Two rectangular ducts lead the cables of a palletizing robot from its column to a hanging cable chain, and from the chain into the arm. This piece joins a duct to the wall it stands on, and must come off for service.

- Duct: 60 × 50 mm outside, 54 × 44 mm inside with corners of 3 mm radius, at right angles to the wall and centred on the datum.
- Wall: four M6 threads, 84 mm apart across and 36 mm apart in height, centred on the same datum.
- At the column a rubber grommet stands 6 mm out of the wall; its lip measures 53 × 43 mm.
- Chain and cables pull down with up to 100 N, 255 mm from the wall.
- The cables must meet no step along the duct's flat insides.
- 120 a year; indoors, painted surroundings.

A flat plate does this job. It is laser-cut from S235, the same steel as the duct that is welded to it, and then tumbled to take the edges off.

The window is 54 × 44 mm with 6 mm corners. It continues the duct's flat insides without a step, standing in by about 1 mm at the corners alone, and leaves 0.5 mm round the grommet's lip. The plate is 6 mm thick, so the lip lies wholly inside it and the plate sits flat on the wall.

Four 6.6 mm holes take the M6 screws. Their 10.5 mm heads end almost 7 mm from the duct's side, which leaves room for the weld. The outline of 104 × 64 mm keeps 10 mm from a hole's centre to the nearest edge.

The load is small: 100 N × 255 mm is 25.5 N m. Shared by two upper screws about 50 mm above the plate's lower edge, that is some 255 N each.

The part in CadQuery (millimetres):

```python
"""Duct flange."""

import cadquery as cq

CLEAR = {3: 3.2, 4: 4.5, 5: 5.5, 6: 6.6, 8: 9, 10: 11, 12: 13.5, 16: 17.5, 20: 22}
DUCT_W = 60
DUCT_H = 50
DUCT_T = 3
DUCT_WAY = (DUCT_W - 2 * DUCT_T, DUCT_H - 2 * DUCT_T, 6)
DUCT_FLANGE, DUCT_FLANGE_T, DUCT_SCREWS = (104, 64, 5), 6, (84, 36)


def rounded_block(width, height, radius):
    return cq.Workplane("XY").rect(width, height).extrude(DUCT_FLANGE_T).edges("|Z").fillet(radius)


flange = (
    rounded_block(*DUCT_FLANGE)
    .cut(rounded_block(*DUCT_WAY))
    .cut(cq.Workplane("XY").rarray(*DUCT_SCREWS, 2, 2).circle(CLEAR[6] / 2).extrude(DUCT_FLANGE_T))
)

result = flange
```
